A colour camera looks out through the pupil of a robot's eyeball, and this small window closes the hole against dust and fingers without changing the camera's focus. It is glued into a black tube with a bore of 23.5 mm and a flat ledge 1 mm wide, 118 mm from the ball's centre, and its front must continue the ball's surface of 121 mm radius. The front of the camera's lens, 14 mm across, lies at 116.4 mm on the same axis, and we build 2,000 eyes a year.

Focus decides the shape. With a flat back, the 121 mm front would make the window a lens of about 121/0.585 = 207 mm focal length, enough to blur the picture. So the back is a sphere of 119 mm about the same centre. The two faces then nearly cancel, and what remains is a focal length of some 20 m, which the camera doesn't notice.

That gives 2 mm of polycarbonate, tough enough for a child's finger, and leaves 2.6 mm to the lens. If the hollow back ran out to the edge, it would touch the tube's ledge only with a sharp corner, so a flat rim, 1 mm wide, stands at 118 mm and seats the window on its full width. The diameter of 23.4 mm leaves a thin gap for glue. The window is injection moulded and gated at its edge, outside the camera's view. On an edge that is round all the way, a gate's stub of 0.2 mm would jam in the tube, where the gap is only 0.05 mm a side. So the edge has a flat at the gate, 0.4 mm deep and about 6 mm long, on which the stub stays below the round. The rim is still 0.6 mm wide there, and glue fills the wider gap.

The part in CadQuery (millimetres):

```python
"""Pupil window. Its back is concentric with its front, so that it leaves the camera's focus alone; a flat rim seats it in the tube."""

import math
import cadquery as cq

EYE_R = 121
EYE_WALL = 2
WINDOW_R = 11.7
GATE_FLAT = 0.4  # depth of the flat at the gate, on which the gate's stub lies clear of the tube


def leg(hypotenuse, side):
    return math.sqrt(hypotenuse**2 - side**2)


PUPIL_Z = EYE_R - 3


def on_ball(r, sphere=EYE_R):
    return r, leg(sphere, r)


inner = EYE_R - EYE_WALL
pupil = (
    cq.Workplane("XZ")
    .moveTo(0, inner)
    .threePointArc(on_ball((WINDOW_R - 1.1) / 2, inner), on_ball(WINDOW_R - 1.1, inner))
    .lineTo(WINDOW_R - 1, PUPIL_Z)
    .lineTo(WINDOW_R, PUPIL_Z)
    .lineTo(*on_ball(WINDOW_R))
    .threePointArc(on_ball(WINDOW_R / 2), (0, EYE_R))
    .close()
    .revolve(360, (0, 0), (0, 1))
)
gate_flat = (  # the flat at the gate
    cq.Workplane("XY")
    .box(10, 2, 10, centered=(True, False, True))
    .translate((0, GATE_FLAT - WINDOW_R - 2, PUPIL_Z))
)

result = pupil.cut(gate_flat)
```
